A child's prosthetic arm hangs on the stump of the forearm by this part alone, which lies between skin and a rigid socket.

- Limb, by height above its end: 42 x 44 mm at 0, 46 x 46 at 6.5, 49 x 47 at 17.5, 52 x 47 at 29.5, 53 x 49 at 50.5. The sections' centres drift 3.4 mm toward the body on the way up.
- The upper edge must slope 18 degrees, low in front, to free the elbow.
- The rigid socket is printed afterwards to follow this part's outside. It can allow up to 4 mm all round.
- Arm and load together hang with 8 N. The parent must be able to push the arm on and pull it off.
- All-day skin contact, sweat, daily washing.
- 20 a year, each to one child's measure.

The part must cling to skin and still let go of the socket on purpose. Soft silicone, 20 Shore A, does both and washes well. It is pressed between a cup and a plug that part along the sloping mouth.

The wall is 1.5 mm, and 2.5 mm at the end, where the limb bears. The inside is 0.4 mm smaller than the limb all round, so the cup grips when it is rolled on. It keeps the limb's oval, which helps to stop the arm from turning.

The catch is a bead round the outside, about 22 mm above the limb's end and 1.2 mm proud. Its lower flank is a ramp up to 8 mm long, so the socket slides on easily. The upper flank is only about 1 mm long, and is the shoulder that carries the 8 N. The bead is an undercut in the mould, but rubber this soft strips out of the cup. How hard it holds has to be tried on the limb.

The part in CadQuery (millimetres):

```python
"""Socket liner. A silicone cup that is rolled onto the limb and clings to it; its bead snaps into the socket's groove, and the arm hangs on it.

z runs up the arm from the wrist, and the limb's end lies at z = 150.5. The front is toward -y, the wearer's body toward -x.
"""

from math import cos, radians
import cadquery as cq

FOREARM_L = 142
SOCKET_FLOOR = 6
BOWL_ROWS = (  # oval, so that the socket can't turn on the limb
    (FOREARM_L + SOCKET_FLOOR, -22.5, 21.5, -24, 21.8, 0),
    (157, -25.5, 22.4, -26, 22, 0),
    (168, -28.3, 23.2, -26.8, 22.1, 0),
    (180, -30.2, 23.6, -27, 22.3, 5),
    (191, -31, 23.7, -27, 22.8, 12),
    (201, -31.4, 23.7, -27, 24, 18),
)
LINER_T = 1.5
LINER_END = 2.5
BEAD_ROW, BEAD_STEPS = (172, -29, 23.4, -26.9, 22.2, 0), ((-9, 2), (-1, -1.2), (1, -1.2), (3, 1))  # the liner's catch; steps: height, inset


def section_place(row):
    z, x0, x1, y0, y1, tilt = row
    return cq.Location(((x0 + x1) / 2, (y0 + y1) / 2, z), (tilt, 0, 0))


def socket_section(row, inset=0):
    z, x0, x1, y0, y1, tilt = row
    return (
        cq.Workplane(cq.Plane(section_place(row)))
        .ellipse((x1 - x0) / 2 - inset, (y1 - y0) / 2 / cos(radians(tilt)) - inset)
        .val()
    )


def bowl(inset=0, floor=0):
    """The room for the lined limb, or a smaller one inside it."""
    (z, *end), *rows = BOWL_ROWS
    sections = [socket_section(row, inset) for row in ((z + floor, *end), *rows)]
    return cq.Workplane(obj=cq.Solid.makeLoft(sections))


def beaded_bowl():
    """With the liner's bead: a long ramp going in, and a shoulder that holds."""
    z, *size = BEAD_ROW
    sections = [socket_section((z + rise, *size), inset) for rise, inset in BEAD_STEPS]
    return bowl().union(cq.Workplane(obj=cq.Solid.makeLoft(sections, ruled=True)))


outside, inside = beaded_bowl(), bowl(LINER_T, LINER_END)
liner = outside.cut(inside)

result = liner
```
